Design the cap through which a 230 V servo motor's power lead enters. Datum: the middle of the rear edge of a milled flat on the body; x forward, y across, z up, mm.

- Flat: 21.5 long, 29 wide. A 1 mm gasket is squeezed to 0.8.
- M2.5 threads at x=3.5 and 16, y=±10.5; heads 5 across on sealing washers.
- Three 1.5 wires drop through a window at x=5.5, 4.6 long and 9.5 wide.
- Earth screw at (9.75, 8), 3.6 high, with a loop of spare wire.
- A pin stands 0.7 proud at (16.5, 0).
- The 6.5 lead leaves forward through a bought gland: M10×1 screw, ring 9×4. A crimped hexagon on it, 8 across flats and 3 long, must neither pull out nor twist.
- Height limit 20. About 95 °C, oil mist, IP65.
- Quantity: 30,000 yearly.

Mains voltage and heat call for a flame-retardant plastic, so the cap is moulded in PA6-GF30 V0 with 1.8 mm walls. Behind the sealing ring and under the M10 thread they are about 1.5 mm. The corners round the screws are solid, and over 5 mm thick beside the gland: the first mouldings must be checked there for voids, and for sink in the face that presses the gasket.

The screws stand in notches open to the side, with their heads on a 7.5 mm skirt. The room inside is a cross that keeps a full wall from each notch. The gasket runs outside the screws, so the washers under their heads seal the holes. A low bay across the middle takes the earth screw. Collars under the screws stop the gasket at 0.8 mm.

A short nose in front gives the gland its length. One slide cores the bore, and the M10 thread is tapped afterwards; about four threads engage. Behind the sealing ring is a wall with a 7 mm hole, which the 8 mm hexagon cannot pass. Two ribs lie against its flats and stop it turning.

The cap is 13.3 mm high, 14.1 mm with the gasket. Its bevelled top follows the room that the wires need.

CAD program (CadQuery, mm):

```python
"""Power cap. z = 0 is its underside, 0.8 above the flat; x and y start from the brief's datum."""

from math import hypot, sqrt
import cadquery as cq

GASKET_GAP = 0.8
CAP_L, CAP_W, CAP_H, CAP_SKIRT, CAP_TOP_W, CAP_BEVEL_L, CAP_BEVEL_R, CAP_WALL, CAP_R = 21, 28, 13.3, 7.5, 20, 7.5, 18, 1.8, 1.5
CAP_SCREW_X, CAP_SCREW_Y, CAP_NOTCH_W = (3.5, 16), 10.5, 5.4  # the heads lie in notches that are open to the side
CAP_STOP_D = 4
NOSE_L, NOSE_W = 3.5, 15
POWER_LEAD_D = 6.5
POWER_LEAD_Z = 6.5
GLAND_THREAD = 10
GLAND_THREAD_L = 5.5
GLAND_SEAL_D = 9
GLAND_SEAT_X = 17
GLAND_WALL_X = 15.6
POWER_STOP_AF, POWER_STOP_L, STOP_RIB_T = 8, 3, 1.2  # a sleeve crimped on the sheath: the wall takes its pull and two ribs its twist
EARTH_X = 9.75
EARTH_BAY_L = 6.5
CAP_SCREWS = [(x, side * CAP_SCREW_Y) for x in CAP_SCREW_X for side in (-1, 1)]


def profile(points):
    """A closed sketch through (u, v) or (u, v, corner radius)."""
    corners = [p[:2] for p in points]
    sketch = cq.Sketch().polygon(corners + corners[:1])
    for u, v, r in (p for p in points if len(p) == 3):
        sketch = sketch.reset().vertices(cq.selectors.NearestToPointSelector((u, v, 0))).fillet(r)
    return sketch.reset()


def drafted(sketch, z0, z1, angle):
    """A prism from the sketch, laid at z0, to z1; it narrows by the angle on the way."""
    return cq.Workplane("XY", origin=(0, 0, z0)).placeSketch(sketch).extrude(z1 - z0, taper=angle)


def cap_roof(wall):
    """What lies under the cap's top, its rounded back and its two bevels, wall inside them."""
    rise, side = CAP_H - CAP_SKIRT, (CAP_W - CAP_TOP_W) / 2
    top, drop = CAP_H - wall, wall * sqrt(1 + (rise / side) ** 2)
    y = CAP_W / 2 - side * (top - CAP_SKIRT + drop) / rise
    # the centre of the back's arc, from (0, CAP_SKIRT) to (CAP_BEVEL_L, CAP_H)
    chord = hypot(CAP_BEVEL_L, rise)
    reach = sqrt(CAP_BEVEL_R**2 - chord**2 / 4) / chord
    back_x, back_z = CAP_BEVEL_L / 2 + rise * reach, (CAP_SKIRT + CAP_H) / 2 - CAP_BEVEL_L * reach
    r = CAP_BEVEL_R - wall
    bevels = (
        cq.Workplane("YZ")
        .placeSketch(profile([(-CAP_W / 2, 0), (CAP_W / 2, 0), (CAP_W / 2, CAP_SKIRT - drop), (y, top, 1), (-y, top, 1), (-CAP_W / 2, CAP_SKIRT - drop)]))
        .extrude(2 * CAP_L)
    )
    return (
        cq.Workplane("XZ")
        .moveTo(back_x + 2 * CAP_L, back_z - r)
        .lineTo(back_x, back_z - r)
        .threePointArc((back_x - r, back_z), (back_x, back_z + r))
        .lineTo(back_x + 2 * CAP_L, back_z + r)
        .close()
        .extrude(CAP_W, both=True)
        .intersect(bevels)
    )


def cap_notches():
    """Room for the screws' heads, above the skirt. The rear pair is open to the back as well."""
    (rear, front), inner, half = CAP_SCREW_X, CAP_SCREW_Y - CAP_NOTCH_W / 2, CAP_NOTCH_W / 2
    notches = cq.Sketch()
    for x0, x1 in ((-half, rear + half), (front - half, front + half)):
        centres = [((x0 + x1) / 2, side * (inner + CAP_NOTCH_W)) for side in (-1, 1)]
        notches = notches.push(centres).rect(x1 - x0, 2 * CAP_NOTCH_W).reset()
    return drafted(notches.vertices().fillet(1).reset(), CAP_SKIRT, CAP_H + 1, -1)


def cap_hollow():
    """A cross that keeps a whole wall from each notch, and a low bay for the earth screw."""
    keep = CAP_NOTCH_W / 2 + CAP_WALL
    x0, x1, y0, y1 = CAP_SCREW_X[0] + keep, CAP_SCREW_X[1] - keep, CAP_SCREW_Y - keep + 0.1, CAP_W / 2 - CAP_WALL
    half = [(CAP_WALL, y0, 1), (x0, y0, 1), (x0, y1, 1), (x1, y1, 1), (x1, y0, 1), (GLAND_WALL_X, y0, 0.4)]
    cross = profile(half[::-1] + [(x, -y, r) for x, y, r in half])
    bay = cq.Sketch().push([(EARTH_X, 0)]).rect(EARTH_BAY_L, 2 * y1 + 0.1).reset().vertices().fillet(1).reset()
    ribs = (  # on either side of the lead's stop sleeve
        cq.Sketch()
        .push([(GLAND_WALL_X - POWER_STOP_L / 2, side * (POWER_STOP_AF / 2 + 0.15 + 1.5)) for side in (-1, 1)])
        .rect(STOP_RIB_T, 3)
        .reset()
        .vertices()
        .fillet(0.3)
        .reset()
    )
    return (
        drafted(cross, 0, CAP_H, 0.6)
        .intersect(cap_roof(CAP_WALL))
        .union(drafted(bay, 0, CAP_SKIRT - CAP_WALL - 0.2, 1))
        .cut(drafted(ribs, 0, CAP_H, -0.6))
    )


def moulded_cap():
    """The moulding, before the gland's thread is tapped."""
    nose_x = CAP_L + NOSE_L
    outline = profile([
        (0, -CAP_W / 2, CAP_R),
        (CAP_L, -CAP_W / 2, CAP_R),
        (CAP_L, -NOSE_W / 2),
        (nose_x, -NOSE_W / 2, 1),
        (nose_x, NOSE_W / 2, 1),
        (CAP_L, NOSE_W / 2),
        (CAP_L, CAP_W / 2, CAP_R),
        (0, CAP_W / 2, CAP_R),
    ])
    cap = drafted(outline, 0, CAP_H, 1).intersect(cap_roof(0)).cut(cap_hollow()).cut(cap_notches())
    for x, y in CAP_SCREWS:
        foot = cq.Vector(x, y, -GASKET_GAP)
        cap = cap.union(cq.Workplane(obj=cq.Solid.makeCone(CAP_STOP_D / 2 - 0.02, CAP_STOP_D / 2, GASKET_GAP, foot)))
        cap = cap.cut(cq.Workplane(obj=cq.Solid.makeCone(2.85 / 2, 2.7 / 2, CAP_SKIRT + GASKET_GAP, foot)))
    seal = cq.Solid.makeCone(
        GLAND_SEAL_D / 2 - 0.08,
        GLAND_SEAL_D / 2,
        nose_x - GLAND_SEAT_X,
        cq.Vector(GLAND_SEAT_X, 0, POWER_LEAD_Z),
        cq.Vector(1, 0, 0),
    )
    lead = (
        cq.Workplane("YZ", origin=(nose_x, 0, POWER_LEAD_Z))
        .circle(POWER_LEAD_D / 2 + 0.25)
        .extrude(-(nose_x - GLAND_WALL_X + 1))
    )
    return cap.cut(cq.Workplane(obj=seal)).cut(lead)


thread = (  # M10 x 1
    cq.Workplane("YZ", origin=(CAP_L + NOSE_L, 0, POWER_LEAD_Z))
    .circle(GLAND_THREAD / 2)
    .extrude(-GLAND_THREAD_L)
)

result = moulded_cap().cut(thread)
```
